- Turns part of a pump's flow into a jet that stirs an open bath.
- Datum: a spout's end face on the pump casing, with the spout's axis level.
- Spout: M8 × 1 female, 13 mm across its face. The pump chamber begins 9 mm inside.
- A cooling coil crosses in front, 14 mm from the face; its underside is 6.5 mm above the axis. The jet must pass below it.
- Users swap this part with a blanking cap, using a 12 mm spanner.
- About 4 L/min, at up to 0.33 bar.
- Water or water-glycol, −10 to 100 °C.
- 2,000 a year.

A narrow jet clears the coil and carries into the bath. The bore tapers from 4.4 to 4 mm; 4 L/min through 12.6 mm² leaves at 5.3 m/s, and its edge starts 4.5 mm below the coil.

Glass-filled PPS stands hot water and glycol. It is moulded with its thread: two slides form the outside, and one core pin, helped by the bore's taper, runs through to the tip.

The M8 × 1 thread is 8 mm long and so stops 1 mm short of the chamber. A hexagon 12 mm across flats and 2.5 mm thick seats on the spout and takes the spanner. Beyond it a cone narrows to 6.8 mm, leaving 1.4 mm of wall at the tip. The nozzle ends 10 mm from the spout, 4 mm before the coil.

The part in CadQuery (millimetres):

```python
"""Pump nozzle. Stirs the bath; it changes places with the blanking cap when the circulator's pump head is turned on the bath.

z = 0 is the end face of the casing's spout. The spout's level axis is drawn upright, and the jet leaves toward +z.
"""

import math

import cadquery as cq

ROOT = 0.7
SPOUT_D = 8
SPIGOT_L = 8
SPIGOT_BORE = 4.4
SPIGOT_AF = 12
SPIGOT_HEAD = 2.5
JET_D = 4
JET_L = 10


def turned(*points):
    """Revolves a profile of (radius, z) about z."""
    return cq.Workplane("XZ").polyline(points).close().revolve(360, (0, 0), (0, 1))


def spigot():
    """The M8 x 1 thread and the hexagon that nozzle and cap share."""
    corner = SPIGOT_AF / 2 / math.cos(math.radians(30))
    angles = [math.radians(a) for a in range(30, 390, 60)]
    head = (
        cq.Workplane("XY")
        .polyline([(corner * math.cos(a), corner * math.sin(a)) for a in angles])
        .close()
        .extrude(SPIGOT_HEAD)
        .edges("|Z")
        .fillet(ROOT)
    )
    return head.union(
        turned((0, -SPIGOT_L), (SPOUT_D / 2 - 0.6, -SPIGOT_L), (SPOUT_D / 2, 0.6 - SPIGOT_L), (SPOUT_D / 2, 0), (0, 0))
    )


spout = turned((0, SPIGOT_HEAD), ((SPOUT_D + 0.4) / 2, SPIGOT_HEAD), ((SPOUT_D - 1.2) / 2, JET_L), (0, JET_L))
bore = turned((0, -SPIGOT_L), (SPIGOT_BORE / 2, -SPIGOT_L), (JET_D / 2, JET_L), (0, JET_L))

# The root of the spout, where it stands on the hexagon
root = cq.selectors.BoxSelector(
    (-SPOUT_D / 2 - 1, -SPOUT_D / 2 - 1, SPIGOT_HEAD - 0.1),
    (SPOUT_D / 2 + 1, SPOUT_D / 2 + 1, SPIGOT_HEAD + 0.1),
    boundingbox=True,
)

result = spigot().union(spout).edges(root).fillet(ROOT).cut(bore)
```
